- Job: closes the outlet of a counter gumball machine against dust. A customer lifts it with a finger to take the ball; it must fall shut unaided.
- Datum: the hinge axis, horizontal.
- Outlet: its face leans 18 degrees from vertical, foot outward, and lies 8.5 mm in front of the axis, measured square to the face. The opening is 34 mm wide at the foot, 45 at the hinge, and ends 60 mm below the axis along the face.
- Hinge: two cheeks 3 mm thick, 45 mm apart at the axis, each with a slot open at the top, 4.4 mm wide at its floor, which lies 2.1 mm below the axis. A plate fitted later closes the slots 3.2 mm above the axis.
- Opens at least 60 degrees.
- Show part, handled daily with sticky fingers, wiped weekly.
- 20,000 a year.

Weight closes this part, so a heavy metal helps. Zinc also casts the pivots in one with the face and takes polish and chrome.

The face is 2.5 mm thick and 58.5 mm high, 70.5 mm wide at the top and 44 at the foot, so it overlaps the opening at both sides and the foot. It weighs about 67 g, and its centre hangs 15 mm in front of the hinge: 0.66 N x 15 mm = 10 N mm to close it, against well under 1 N mm of friction at the pivots.

A neck 43 mm wide joins the face to a 6 mm bar and passes between the cheeks. The pivots are 4 mm thick and 50.7 mm long overall, which puts 2.8 mm into each slot. They drop in from above and need no pin or screw.

The front edges are rounded by 0.7 mm for fingers and plating. The face has a shallow name panel, 0.7 mm deep.

CAD program (OpenSCAD, mm):

```openscad
// Flap, drawn lying on its back: X is the hinge axis, Z points out of the face, square to it, and the foot lies toward -Y.

$fn = 96;

SILL = 74.5;
CHEEK = 3;
CHUTE_W = 34;
CHUTE_FLARE = 6;
CUP_Z = 19;
HINGE_BAR = 6;
HINGE_PIN = 4;
FLAP_OUT = 11;
FLAP_DOWN = 4;
FLAP_T = 2.5;
FLAP_TOP_W = 70.5;
FLAP_FOOT_W = 44;
FLAP_H = 58.5;
FLAP_NECK = 43;
NAME_PANEL = [[23, -24], [26, -12.5]];

EPS = 0.01;

rear = FLAP_OUT - FLAP_T;
bar = HINGE_BAR / 2;

function slope(angle) = tan(angle);

function chute_half(z) = CHUTE_W / 2 + (z - CUP_Z) * slope(CHUTE_FLARE);

// a symmetric outline from its right half, lower corner first:
// hulls the children, set at the centres of corners rounded to r
module both(right, r) {
    lean = (right[1].x - right[0].x) / (right[1].y - right[0].y);
    hull()
        for (y = [right[0].y + r, right[1].y - r], side = [-1, 1])
            translate([side * (right[0].x + (y - right[0].y) * lean - r * sqrt(1 + lean * lean)), y, 0])
                children();
}

// drafted round post, its top edge filleted
module post(r, h, draft, fillet, steps = 16) {
    centre = [r - (h - fillet) * slope(draft) - fillet / cos(draft), h - fillet];
    rotate_extrude()
        polygon([
            [0, 0],
            [r, 0],
            for (i = [0:steps])
                let (a = draft + (90 - draft) * i / steps)
                    centre + fillet * [cos(a), sin(a)],
            [0, h]
        ]);
}

module name_panel(r = 0.6, depth = 0.7, draft = 10) {
    translate([0, 0, FLAP_OUT - depth])
        both(NAME_PANEL, r)
            cylinder(h = depth + EPS, r1 = r - depth * slope(draft), r2 = r + EPS * slope(draft));
}

module flap() {
    difference() {
        translate([0, 0, rear])
            both([[FLAP_FOOT_W / 2, -FLAP_DOWN - FLAP_H], [FLAP_TOP_W / 2, -FLAP_DOWN]], 2)
                post(2, FLAP_T, 5, 0.7);
        name_panel();
    }
}

// runs a profile drawn in Y and Z along the hinge axis
module along_hinge(length) {
    rotate([90, 0, 90])
        linear_extrude(height = length, center = true)
            children();
}

module neck_profile() {
    polygon([
        [-FLAP_DOWN - bar, rear],
        [0.3 - bar, -1],
        [-0.4, -0.5],
        [-FLAP_DOWN, rear],
        [-FLAP_DOWN - EPS, rear + EPS], // sunk into the flap
        [-FLAP_DOWN - bar, rear + EPS]
    ]);
}

module hinge() {
    along_hinge(FLAP_NECK) {
        neck_profile();
        circle(r = bar);
    }
}

module pivots() {
    along_hinge(2 * (chute_half(SILL) + CHEEK - 0.5))
        circle(d = HINGE_PIN);
}

union() {
    flap();
    hinge();
    pivots();
}
```
